A flat vacuum box needs a broad wall that carries one port and a rotary drive, holds 1e-7 mbar against the atmosphere and is baked at 150 °C. Heights count from the box's middle plane and y from the port axis: the wall lies at height 12 on two side rails, 260 mm apart inside and 268 mm outside, runs from the nose bar at y = -145 to the bonnet flange at y = 426, and receives a port flange's 252 mm spigot on the port axis and a boss's 58 mm spigot at x = 86, y = 305, with the boss's shoulder at height 32. Outside the wall, the port flange widens at 45° from 267 mm at height 16 to 285 mm at height 25. Inside, a lever sweeps 159 mm round the boss's axis up to height 19; the opposite wall has the same rim and port but no drive, and 600 boxes are built a year.

One bar on a span of 260 mm decides the form. Flat 4 mm sheet would see 0.1 × 260²/(2 × 4²) = 211 MPa, about the proof stress of 304. So the sheet is pressed into a field 9 mm high, with two cross ribs at y = 180 and 219 that rise another 6 mm. The estimate falls to 123 MPa, still to be tested.

The field starts at y = 137 and stays open at the bonnet end. Its inside lies at height 21, 2 mm above the lever. With a start at y = 136, the field's rounded front edge would touch the port flange's slope, which leaves no room for the spread of a pressing; the start at y = 137 leaves 0.7 mm. A disc 16 mm high brings the sheet up to the boss's shoulder; a second disc and two low bars complete a symmetrical pattern.

Sloped flanks and round edges let the sheet draw without tearing. The same press tool forms the opposite wall, which only lacks the boss hole. Both holes leave 0.2 mm round their spigots for welding. 304 welds well and withstands the bake.

CAD program (build123d, mm):

```python
"""Upper wall. Here z = 0 is the rim's outer face, at height 16 in the box."""

from functools import cache
from math import cos, radians, tan
from build123d import *

FLANGE_SPIGOT = 252  # diameter of the port flange's spigot
WIDTH = 268
NOSE_Y = -145
BONNET_Y = 426
SHEET = 4  # sags 0.7 under vacuum
FIELD_W, FIELD_Y, FIELD_H, FIELD_R, FIELD_FLANK = 250, 137, 9, 22, 30  # its front edge clears the port flange's slope by 0.7
RIB_Y, RIB_R, RIB_H = (180, 219), 14, 6
DRIVE_X, DRIVE_Y = 86, 305
DISC_D, DISC_H, DISC_FLANK = 87, 16, 20
BAR_PITCH, BAR_R, BAR_H = 50, 10, 4
CREST_R, ROOT_R = 8, 4
WELD_GAP = 0.2
BOSS_SPIGOT = 58
DOWN = (Align.CENTER, Align.CENTER, Align.MAX)


def creases(part, above):
    """The edges that are still sharp."""
    faces = [(face, face.edges()) for face in part.faces()]
    normals = {edge: [face.normal_at(edge @ 0.5) for face, own in faces if edge in own] for edge in part.edges() if (edge @ 0.5).Z > above + 0.01}
    return [edge for edge, pair in normals.items() if pair[0].dot(pair[-1]) < 0.999]


@cache
def wall_form(inset):
    """The embossed face of a wall as a solid: its outside at inset 0, its inside at SHEET."""
    crest, root, low, end = CREST_R - inset, ROOT_R + inset, -6, BONNET_Y + 60

    def spread(flank):
        return -low * tan(radians(flank)) - inset / cos(radians(flank))

    with BuildPart(mode=Mode.PRIVATE) as disc:
        with BuildSketch(Plane.XY.offset(low)):
            Circle(DISC_D / 2 + spread(DISC_FLANK))
        extrude(amount=DISC_H - inset - low, taper=DISC_FLANK)
        fillet(disc.edges().sort_by(Axis.Z)[-1], crest)
    with BuildPart(mode=Mode.PRIVATE) as form:
        with BuildSketch(Plane.YZ) as ribs:
            with Locations((0, FIELD_H - inset)):
                Rectangle(end + 20, 30, align=(Align.MIN, Align.MAX))
            with Locations([(y, FIELD_H + RIB_H - RIB_R) for y in RIB_Y]):
                Circle(RIB_R - inset)
            fillet(ribs.vertices().filter_by_position(Axis.X, FIELD_Y, end), root)
        extrude(amount=WIDTH / 2, both=True)
        grow = spread(FIELD_FLANK)
        with BuildSketch(Plane.XY.offset(low)), Locations((0, (FIELD_Y + end) / 2)):
            RectangleRounded(FIELD_W + 2 * grow, end - FIELD_Y + 2 * grow, FIELD_R + grow)
        extrude(amount=25, taper=FIELD_FLANK, mode=Mode.INTERSECT)
        fillet(creases(form.part, low), crest)
        with Locations((0, DRIVE_Y, FIELD_H + BAR_H - BAR_R)), GridLocations(0, BAR_PITCH, 1, 2):
            Cylinder(BAR_R - inset, 2 * DRIVE_X - 20, rotation=(0, 90, 0))
        split(bisect_by=Plane.XY.offset(low))
        fillet([edge for edge in creases(form.part, low) if edge.length > DRIVE_X], root)
        with Locations((0, DRIVE_Y)), PolarLocations(DRIVE_X, 2):
            add(disc.part)
        fillet(creases(form.part, low), root)
        with Locations((0, (NOSE_Y + end) / 2, -inset)):
            Box(WIDTH + 80, end - NOSE_Y + 60, 20, align=DOWN)
        fillet(form.faces().filter_by(Plane.XY).sort_by(Axis.Z)[1].inner_wires()[0].edges(), root)
    return form.part


@cache
def make_lower_wall():
    with BuildPart(mode=Mode.PRIVATE) as wall:
        add(wall_form(0))
        add(wall_form(SHEET), mode=Mode.SUBTRACT)
        with Locations((0, (NOSE_Y + BONNET_Y) / 2)):
            Box(WIDTH, BONNET_Y - NOSE_Y, 4 * DISC_H, mode=Mode.INTERSECT)
        Hole(FLANGE_SPIGOT / 2 + WELD_GAP)
    return wall.part


with BuildPart() as wall:
    add(make_lower_wall())
    with Locations((DRIVE_X, DRIVE_Y)):
        Hole(BOSS_SPIGOT / 2 + WELD_GAP)

result = wall.part
```
